- Joins a robot's forearm to the reducer that turns its wrist, and forms the rear of that reducer's oil room.
- Datum: the forearm's front face. It has a bore of 184 mm, 8 mm deep, and sixteen M8 threads on 207 mm.
- The reducer's flange, 224 mm across with sixteen matching holes, lies at 50 mm. Its barrel of 190 mm comes back 35 mm from there.
- A turning sleeve of 60 mm runs through the middle. Its bought lip seal is 60 x 80 x 8 mm.
- The forearm behind must stay dry. The oil must be filled and drained here, through M16 x 1.5 plugs.
- Torque: 3.4 kN m at peak. It hangs far out on the arm, so mass counts.
- Hosed down; 500 a year.

Everything here is round and shares one axis, so the part is turned from aluminium tube in two chuckings. 6061-T6 keeps it light.

A spigot of 183.8 mm, 6 mm long, enters the forearm. From the other side a bore of 190.1 mm takes the reducer's barrel. It is 45 mm deep, so 10 mm of oil room stay behind the barrel. The seal sits in the floor, and behind it the bore narrows to 64 mm. The barrel has play in its bore, so oil reaches the joint under the reducer's flange. Liquid sealant on the adapter's two flat faces keeps the oil in and the hose's water out.

The wall is 17 mm. The sixteen 9 mm holes run through it with about 4 mm of metal on each side, so one set of long screws clamps reducer, adapter and forearm. To carry 3.4 kN m by friction, each needs 3,430 / (16 x 0.15 x 0.1035) = 13.8 kN, which a high-strength M8 gives.

Two oil ports lie opposite each other, between screw holes: one at the top to fill, one below to drain.

CAD program (FreeCAD, mm):

```python
"""Wrist adapter."""

import math
import FreeCAD as App
import Part
from FreeCAD import Vector

ARM_LENGTH = 1200
EASY = 0.1


def pilot(d):
    """The seat of a bought unit's spigot, open enough for the scatter of both; the screws carry the load."""
    return d + (0.2 if d > 200 else 0.1)


CLEARANCE = {3: 3.4, 4: 4.5, 5: 5.5, 6: 6.6, 8: 9, 10: 11, 12: 13.5, 16: 17.5, 20: 22, 24: 26}


def polar(r, angle):
    return r * math.cos(math.radians(angle)), r * math.sin(math.radians(angle))


def circle_of(d, count, first=0):
    """The places on a bolt circle."""
    return tuple(polar(d / 2, first + 360 * k / count) for k in range(count))


def turn(profile):
    """Revolves (diameter, height) about Z."""
    points = [Vector(d / 2, 0, z) for d, z in profile]
    face = Part.Face(Part.makePolygon(points + points[:1]))
    return face.revolve(Vector(0, 0, 0), Vector(0, 0, 1), 360)


A4_SEAL_OUTER, A4_SEAL_WIDTH = 80, 8
PLUG, PLUG_PITCH, PLUG_L = 16, 1.5, 10  # DIN 906: it seals in its taper thread and lies flush


def oil_port(start, direction, wall):
    """Drilled through the wall, and tapped as deep as its plug needs."""
    needed = PLUG_L + 4 * PLUG_PITCH
    length = wall + 2 * PLUG_PITCH if wall <= needed else needed
    thread = Part.makeCylinder(PLUG / 2, length, start, direction)
    drill = Part.makeCylinder((PLUG - PLUG_PITCH) / 2, wall + 3 * PLUG_PITCH, start, direction)
    return thread.fuse(drill)


A4_GEAR_BARREL, A4_GEAR_FLANGE = 190, 224
A4_GEAR_FLANGE_AT, A4_GEAR_FLANGE_T = 40, 20
A4_GEAR_BORE = 60
A4_GEAR_CASE_SPOTS = circle_of(207, 16, 11.25)

ARM_FRONT = 850
FRONT_BORE = 184
A4_OUTPUT_X = -240  # from the wrist's centre
ADAPTER_L = ARM_LENGTH + A4_OUTPUT_X - A4_GEAR_FLANGE_AT - A4_GEAR_FLANGE_T - ARM_FRONT
ADAPTER_SPIGOT, ADAPTER_FLOOR = 6, 5
ADAPTER_PROFILE = [
    (A4_GEAR_BORE + 4, -ADAPTER_SPIGOT),
    (FRONT_BORE - 2, -ADAPTER_SPIGOT),
    (FRONT_BORE - 2 * EASY, 1 - ADAPTER_SPIGOT),
    (FRONT_BORE - 2 * EASY, 0),
    (A4_GEAR_FLANGE - 2, 0),
    (A4_GEAR_FLANGE, 1),
    (A4_GEAR_FLANGE, ADAPTER_L - 1),
    (A4_GEAR_FLANGE - 2, ADAPTER_L),
    (A4_GEAR_BARREL + 2, ADAPTER_L),
    (pilot(A4_GEAR_BARREL), ADAPTER_L - 1),
    (pilot(A4_GEAR_BARREL), ADAPTER_FLOOR),
    (A4_SEAL_OUTER + 1, ADAPTER_FLOOR),
    (A4_SEAL_OUTER, ADAPTER_FLOOR - 0.5),
    (A4_SEAL_OUTER, ADAPTER_FLOOR - A4_SEAL_WIDTH),
    (A4_GEAR_BORE + 4, ADAPTER_FLOOR - A4_SEAL_WIDTH),
]
# A4's oil, in at the top and out below
ADAPTER_PORTS = [
    oil_port(
        Vector(0, side * A4_GEAR_FLANGE / 2, ADAPTER_FLOOR + PLUG / 2 + 1),
        Vector(0, -side, 0),
        (A4_GEAR_FLANGE - A4_GEAR_BARREL) / 2,
    )
    for side in (1, -1)
]
ADAPTER_HOLES = [
    Part.makeCylinder(CLEARANCE[8] / 2, ADAPTER_L, Vector(x, y, 0))
    for x, y in A4_GEAR_CASE_SPOTS
]

result = turn(ADAPTER_PROFILE).cut(ADAPTER_HOLES + ADAPTER_PORTS)
Part.show(result)
```
